On the head of a timber grab, each of five brackets, 72° apart, holds one tine and the base of its cylinder. Measure x downward along the grab's axis and r outward from it. The tine's pin is at x 0, r 190, and the cylinder's at x −76, r 259. Both sit in welded bosses with 40 mm shanks, and hubs 99 mm long turn between them. The cylinder pushes its pin with 31 kN and pulls with 19 kN. A top plate at x −87 to −71 has a notch 116.3 mm wide from r 98 outward; a bottom plate lies at x 35 to 44.5. Two hoses run inside and need cover from branches above. Midway between brackets, a socket must reach 19 mm bolts near the axis at x −34 and −7. Output is 600 brackets a year.

Both pins need support on each side, and the hoses need a roof. One laser-cut blank of 7.9 mm S355 gives all three: two cheeks and a gabled top, made with three 60° bends. There is no seam along the ridge to weld or to crack.

The cheeks stand 100.1 mm apart inside, so the 99 mm hubs turn freely. Round the cylinder pin the plate has a 37 mm radius, which leaves 16.9 mm beside the boss hole. A 19 kN pull then gives about 36 MPa there.

At r 98 neighbouring brackets come within 21 mm of each other, too tight for a socket on a 19 mm bolt. A window from x −50 to 18 cuts the cheeks back to r 135 and widens that gap to 65 mm. Its corners are rounded to 15 and 28 mm.

CAD program (CadQuery, mm):

```python
"""Bracket."""

from math import acos, atan2, cos, degrees, radians, sin, tan
import cadquery as cq

SLOT_PLAY = 0.3  # welded pieces in laser-cut openings
PIVOT = cq.Vector(0, 190)
BASE_PIN = cq.Vector(-76, 259)
BOSS_D = 40
TOP_X = -87
CHEEK_T, CHEEK_OUT, CHEEK_BEND = 7.94, 58, 10
CHEEK_GAP = 2 * (CHEEK_OUT - CHEEK_T)
EAVE_X, ROOF_ANGLE = -149, 60
ROOF_IN, ROOF_OUT = 120, 255
CHEEK_FOOT, CHEEK_END = 98, 55
BASE_LOBE_R, CHEEK_SHOULDER, SHOULDER_R = 37, 243, 50
WINDOW_X, WINDOW_TOP, WINDOW_R = (-50, 18), 135, (15, 28)
EAVE_BEND_X = EAVE_X + (CHEEK_BEND + CHEEK_T) * tan(radians(ROOF_ANGLE / 2))


def polar(radius, angle):
    return cq.Vector(radius * cos(radians(angle)), radius * sin(radians(angle)))


def heading(way):
    return degrees(atan2(way.y, way.x))


def tangent_point(start, centre, radius, side):
    """Where a line from a point touches a circle."""
    return centre + polar(radius, heading(start - centre) + side * degrees(acos(radius / (start - centre).Length)))


def cheek_outline(ridge_x):
    """One side of the bracket, from the ridge of its roof to the tine's end."""
    eave, shoulder = cq.Vector(EAVE_BEND_X, ROOF_OUT), cq.Vector(CHEEK_END, CHEEK_SHOULDER)
    rise, fall = tangent_point(eave, BASE_PIN, BASE_LOBE_R, -1), tangent_point(shoulder, BASE_PIN, BASE_LOBE_R, 1)
    window = [(WINDOW_X[0], CHEEK_FOOT), (WINDOW_X[0], WINDOW_TOP), (WINDOW_X[1], WINDOW_TOP), (WINDOW_X[1], CHEEK_FOOT)]
    cheek = (
        cq.Workplane("XY", origin=(0, 0, -CHEEK_GAP))
        .polyline([rise, eave, (ridge_x, ROOF_OUT), (ridge_x, ROOF_IN), (TOP_X, ROOF_IN), (TOP_X, CHEEK_FOOT),
                   *window, (CHEEK_END, CHEEK_FOOT), shoulder, fall])
        .threePointArc(BASE_PIN + polar(BASE_LOBE_R, 90), rise)
        .close()
        .pushPoints([PIVOT, BASE_PIN])
        .circle((BOSS_D + SLOT_PLAY) / 2)
        .extrude(2 * CHEEK_GAP)
    )
    corners = ((CHEEK_END, CHEEK_SHOULDER), *window[1:3])
    for (x, y), radius in zip(corners, (SHOULDER_R, *WINDOW_R)):
        cheek = cheek.edges("|Z").edges(cq.selectors.NearestToPointSelector((x, y, 0))).fillet(radius)
    return cheek


def channel(wall):
    """The folded sheet's outer shape, or its inside at a wall's depth."""
    half, eave = CHEEK_OUT - wall, EAVE_X + wall * tan(radians(ROOF_ANGLE / 2))
    return (
        cq.Workplane("XZ")
        .polyline([(2 * CHEEK_END, half), (eave, half), (eave - half / tan(radians(ROOF_ANGLE)), 0),
                   (eave, -half), (2 * CHEEK_END, -half)])
        .close()
        .extrude(-2 * ROOF_OUT)
        .edges("|Y").edges("not >X")
        .fillet(CHEEK_BEND + CHEEK_T - wall)
    )


ridge_x = EAVE_X - CHEEK_OUT / tan(radians(ROOF_ANGLE))
bracket = channel(0).cut(channel(CHEEK_T)).intersect(cheek_outline(ridge_x))

result = bracket
```
